In a small drill press a steel quill slides up and down in the aluminium head. Something must keep it from turning.

- Measured from the quill's axis: the quill's surface is at 14.0 mm, the head's outer face at 19 mm, so the wall is 5 mm thick. The wall may be drilled and threaded to suit.
- A groove runs lengthwise in the quill, 3.5 mm wide and 2 mm deep.
- The quill slides 32 mm past this part at every stroke and must not drag on it.
- Turning play of the quill: 1.5° at most.
- Twisting load: bearing drag, and knocks of up to 0.5 N m.
- Fitted and removed from outside with a common tool, with no depth to adjust.
- 8,000 a year.

A screw with a plain cylindrical tip does this in one piece. The tip is 3.3 mm across in the 3.5 mm groove. Its 0.2 mm of play, about 13 mm from the axis, lets the quill turn by 0.9° in all. A knock of 0.5 N m puts 500 / 13 = 38 N on the tip, which is little for steel.

Depth must come right without adjustment, so a 16 mm head seats on the outer face. The tip then reaches 1.6 mm into the groove and stays about 0.4 mm off its floor.

The wall is only 5 mm thick. I choose M4 × 0.5, because 4 mm of thread then has eight turns; the standard 0.7 pitch would have under six. A relief under the head lets it sit flat, and the tip is thinner than the thread's core, so it stays smooth. The screw is turned from free-cutting steel, slotted 1.5 mm wide for a screwdriver, and zinc plated. Locking compound holds it.

The model, in FreeCAD:

```python
"""Guide screw. z = 0 is the underside of its head, 19 mm from the quill's axis; the tip points to -z, toward that axis."""

import FreeCAD as App
import Part
from FreeCAD import Vector

DOG_D = 3.3


def turned(outline):
    """A solid of revolution about z from (diameter, z) corners."""
    points = [(0, outline[0][1]), *[(d / 2, z) for d, z in outline], (0, outline[-1][1])]
    profile = Part.makePolygon([Vector(x, 0, z) for x, z in points + points[:1]])
    return Part.Face(profile).revolve(Vector(0, 0, 0), Vector(0, 0, 1), 360)


GUIDE_SCREW = [(DOG_D - 0.4, -6.6), (DOG_D, -6.4), (DOG_D, -4.95), (4, -4.8), (4, -0.8), (DOG_D, -0.8), (DOG_D, 0), (16, 0), (16, 1.6), (15.2, 2)]

slot = Part.makeBox(20, 1.5, 1, Vector(-10, -0.75, 1))
screw = turned(GUIDE_SCREW).cut(slot)

result = screw
Part.show(result)
```
